In a drone's direct-drive rotor motor, this shaft joins the turning bell to two bearings in the fixed hub. Heights are from the bell's top face. The bell has a 17 mm bore down to -12. Two 17 x 35 x 10 bearings follow, at -12 to -22 and -43 to -53, and a standard 17 mm circlip must hold the lower one from below. Above the bell, the propeller's hub has a 22 mm bore to be centred. Thrust pulls upward with 559 N at peak and 885 N at proof load. Torque goes from bell to propeller by their own screws. The rotor reaches 2,570 rpm, outdoors and in spray. 1,600 shafts are made a year.

Thrust and alignment shape this shaft, since it carries no driving torque.

A head 21.94 mm across and 2 mm high lies on the bell. It takes the thrust, and also centres the propeller's hub. At 885 N the circlip's groove, 0.4 mm deep, bears only 885 / 21 = 42 MPa.

Bell, bearings and circlip go on from the lower end, so the diameters step down that way: 17.06 mm for a firm press in the bell, then 17.01 mm for a light press in both bearings. The bearings never have to pass the larger size. The groove is 16.2 mm across and 1.1 mm wide, directly under the lower bearing.

I use 420 stainless against the spray, turned between chuck and centre and hardened to 45 HRC. The seats and the head are then ground together, so that bell, bearings and propeller run true to one axis. Plain end faces would give the grinder no such axis, so each end has a 60° centre with a 2 mm pilot, 4.25 mm across at its mouth and 4 mm deep. Both centres are drilled before hardening and lapped clean after it.

CAD program (CadQuery, mm):

```python
"""Motor shaft. The bell's top face, from which heights are given, lies at z = 93."""

import cadquery as cq

LEAD_IN = 0.5
HUB_TOP = 81
BEARING_BORE = 17
BEARING_Z = (40, 71)
BELL_TOP = 93
SHAFT_HEAD_D, SHAFT_Z, CIRCLIP_GROOVE = 22, (37, 95), 16.2
CENTRE = [(0, 4), (1, 4), (1, 1.95), (2.125, 0)]  # radius and depth of the 60° centre in each end, for turning and grinding


JOURNAL_R = BEARING_BORE / 2 + 0.005  # m5, for the inner rings
MOTOR_SHAFT = [
    *[(r, SHAFT_Z[1] - deep) for r, deep in CENTRE],
    (SHAFT_HEAD_D / 2 - 0.53, SHAFT_Z[1]),
    (SHAFT_HEAD_D / 2 - 0.03, SHAFT_Z[1] - 0.5),
    (SHAFT_HEAD_D / 2 - 0.03, BELL_TOP),
    (JOURNAL_R + 0.025, BELL_TOP),
    (JOURNAL_R + 0.025, HUB_TOP + 0.5),
    (JOURNAL_R, HUB_TOP),
    (JOURNAL_R, BEARING_Z[0]),
    (CIRCLIP_GROOVE / 2, BEARING_Z[0]),
    (CIRCLIP_GROOVE / 2, BEARING_Z[0] - 1.1),
    (JOURNAL_R, BEARING_Z[0] - 1.1),
    (JOURNAL_R, SHAFT_Z[0] + LEAD_IN),
    (JOURNAL_R - LEAD_IN, SHAFT_Z[0]),
    *[(r, SHAFT_Z[0] + deep) for r, deep in CENTRE[::-1]],
]

shaft = cq.Workplane("XZ").polyline(MOTOR_SHAFT).close().revolve(360, (0, 0, 0), (0, 1, 0))

result = shaft
```
